A swinging robot arm must stop exactly at +13° and -77°. This piece joins arm, drive shaft and stops. At 0° the arm points forward (-y). Heights start on the inner ring of the shaft bearing below this piece, 15.8 mm across.
- Shaft: 12 mm, with flats facing the rear at heights 15 to 23 and 40 to 48; torque 0.64 N m.
- Round the bearing: a retainer with a 20 mm hole, up to height 7.
- Stop screws: x ±15.5, tips at y -3.5, height 15. Shock absorbers: same x, height 35. All point rearward; the left pair acts at +13°.
- A 24 mm plain bush steadies the piece at heights 50.5 to 57.5.
- Arm seat: height 59, four M3 on radius 9 at 45°, a 3 mm dowel at y -9.
- Walls: 14 mm in front of the axis, 20 mm behind.
- Made 300 times a year.

The stop force is 0.64 / 0.0155 = 41 N on a line contact, repeated every cycle, so the cam is 42CrMo4 at about 30 HRC, nickel plated. Sleeve and bore are turned together; the noses are then milled.

The arm bolts straight to the sleeve, so no shaft joint lies between the arm and its stops. Two M5 set screws on the flats carry only the drive torque.

Each nose is a 3.5 mm radius centred 15.5 mm from the axis. At its end position it lies directly behind its stop, and the push runs along the screw. The noses extend over both stop and absorber heights.

Between the noses the cam is a sector of 19 mm radius, which clears the rear wall by 1 mm and gives the lower set screw its thread. Elsewhere it drops to 9 mm, because a full disc would hit the front wall. A 15 mm boss stands on the bearing ring inside the retainer.

The model, in build123d:

```python
"""Stop cam. The arm is screwed and dowelled to its sleeve, so that no shaft joint lies between the arm and its stops. Its boss stands on the bearing's inner ring."""

import math
from collections import namedtuple
from build123d import *

DOWEL_TIGHT = 2.98
WAFER_X = 11
COL_X = -52
CARRIAGE_Z = 86.5
RIB_H = 13.5
HOUSING_Z = CARRIAGE_Z + RIB_H
SHAFT = 12
SHAFT_Z = HOUSING_Z + 3
MAIN_BEARING = (12, 24, 6, 15.8)
BEARING_SPAN = 28
CAM_Z, CAM_BOSS, CAM_TOP = SHAFT_Z + BEARING_SPAN + MAIN_BEARING[2], (15, 10), 38.5
CAM_HUB, CAM_NOSE, CAM_BLEND, CAM_SET_Z = 9, 3.5, 5.2, (19, 44)
SLEEVE, SLEEVE_BOLT_R = 24, 9                       # the cam's sleeve rises through the head plate and carries the arm
STOP_X = 15.5
LINK = 140                                          # shoulder to elbow, and elbow to pad
SWING = 90
SWING_OUT = round(math.degrees(math.asin((WAFER_X - COL_X) / (2 * LINK))))
SWING_IN = SWING_OUT - SWING
ARM_Z = 196
WAYS = {"+X": (1, 0, 0), "-X": (-1, 0, 0), "+Y": (0, 1, 0), "-Y": (0, -1, 0), "+Z": (0, 0, 1), "-Z": (0, 0, -1)}
COARSE = {2: 0.4, 2.5: 0.45, 3: 0.5, 4: 0.7, 5: 0.8, 6: 1}
POINT = 0.3                                         # a 118 degree drill point, in diameters
Holes = namedtuple("Holes", "kind name points way d depth through head sink pitch slope", defaults=(False, None, None, None, 45))


def reamed(*sizes, **more):
    return Holes("ream", *sizes, **more)


def tapped(name, points, way, d, depth, pitch=None, **more):
    return Holes("tap", name, points, way, d, depth, pitch=pitch or COARSE[d], **more)


def pilot(h):
    """Diameter and depth of the drill that goes before a tap or a reamer."""
    if h.kind == "tap":
        return round(round((h.d - h.pitch) * 20) / 20, 2), h.depth + 3 * h.pitch
    return (round((h.d - (0.15 if h.d < 5 else 0.2)) * 20) / 20, h.depth + 1) if h.kind == "ream" else (h.d, h.depth)


def lead_in(h):
    """Diameter of the chamfer at a hole's mouth."""
    return h.sink or {"ream": h.d + 0.6, "bore": h.d + 0.8}.get(h.kind)


def mouths(h, below=0):
    """Places at the holes, with z pointing out of them."""
    way = Vector(WAYS[h.way])
    return [Plane(Vector(p) + way * below, z_dir=-way).location for p in h.points]


def cut_holes(table):
    for h in table:
        r, top = h.d / 2, h.head[1] if h.head else 0
        side = [(0, 0), (h.head[0] / 2, 0), (h.head[0] / 2, top)] if h.head else [(0, 0)]
        side += [(lead_in(h) / 2, top), (r, top + (lead_in(h) / 2 - r) / math.tan(math.radians(h.slope)))] if lead_in(h) else [(r, top)]
        side.append((r, h.depth))
        core, deep = pilot(h)
        if h.through or h.kind in ("bore", "recess"):
            side.append((0, h.depth))
        else:
            side += [(core / 2, h.depth), (core / 2, deep)] * (deep > h.depth) + [(0, deep + POINT * core)]
        with Locations(*mouths(h)):
            add(Solid.revolve(Face(Wire.make_polygon([(a, 0, -b) for a, b in side])), 360, Axis.Z), mode=Mode.SUBTRACT)


def polar(r, angle):
    return r * math.cos(math.radians(angle)), r * math.sin(math.radians(angle))


def spin(outside, inside=None):
    """Revolves (diameter, z) points about z."""
    back = inside[::-1] if inside else [(0, outside[-1][1]), (0, outside[0][1])]
    revolve(Face(Wire.make_polygon([(d / 2, 0, z) for d, z in outside + back])), Axis.Z)


CAM_NOSES = (-SWING_IN, 180 - SWING_OUT)            # each lies on the axis of its stop at the end of the swing
CAM_H, CAM_R, SLEEVE_D = ARM_Z - CAM_Z, STOP_X + CAM_NOSE, SLEEVE - 0.02
CAM_SHAPE = [(CAM_BOSS[0], 0), CAM_BOSS, (2 * CAM_R + 1, CAM_BOSS[1]), (2 * CAM_R + 1, CAM_TOP), (SLEEVE_D, CAM_TOP), (SLEEVE_D, CAM_H - 0.5), (SLEEVE_D - 1, CAM_H)]
CAM_RUN_OUT = 0.5
CAM_BORE = reamed("shaft", [(0, 0, CAM_H)], "-Z", SHAFT, CAM_H, through=True)
CAM_SETS = [tapped("set screw", [(0, r, z)], "-Y", 5, r - 3.5) for r, z in zip((CAM_R, SLEEVE / 2), CAM_SET_Z)]
CAM_BOLTS = tapped("arm screws", [(*polar(SLEEVE_BOLT_R, 45 + 90 * k), CAM_H) for k in range(4)], "-Z", 3, 6)
CAM_PIN = reamed("arm dowel", [(0, -SLEEVE_BOLT_R, CAM_H)], "-Z", DOWEL_TIGHT, 5)
CAM_HOLES = [CAM_BORE, *CAM_SETS, CAM_BOLTS, CAM_PIN]


def cam_outline():
    """Round noses meet the flat caps of the absorbers, so that the push stays along the plunger all through its stroke."""
    far, near = CAM_HUB + CAM_BLEND, CAM_NOSE + CAM_BLEND
    aside = math.degrees(math.acos((STOP_X ** 2 + far ** 2 - near ** 2) / (2 * STOP_X * far)))
    with BuildSketch() as s:
        with BuildLine():
            ends = []
            for side, a in zip((-1, 1), CAM_NOSES):
                nose, blend, hub = Vector(polar(STOP_X, a)), Vector(polar(far, a + side * aside)), polar(CAM_HUB, a + side * aside)
                neck = nose + (blend - nose) * (CAM_NOSE / near)
                TangentArc(polar(CAM_R, a), neck, tangent=polar(1, a + side * 90))
                TangentArc(hub, neck, tangent=polar(1, a + side * (aside - 90)))
                ends.append(hub)
            ThreePointArc(*[polar(CAM_R, a) for a in (CAM_NOSES[0], sum(CAM_NOSES) / 2, CAM_NOSES[1])])
            ThreePointArc(ends[0], polar(CAM_HUB, sum(CAM_NOSES) / 2 + 180), ends[1])
        make_face()
    return s.sketch


holes = CAM_HOLES

with BuildPart() as p:
    spin(CAM_SHAPE)
    with BuildSketch():
        Circle(2 * CAM_R)
        add(cam_outline(), mode=Mode.SUBTRACT)
    extrude(amount=CAM_TOP + CAM_RUN_OUT, mode=Mode.SUBTRACT)
    cut_holes(holes)

result = p.part
```
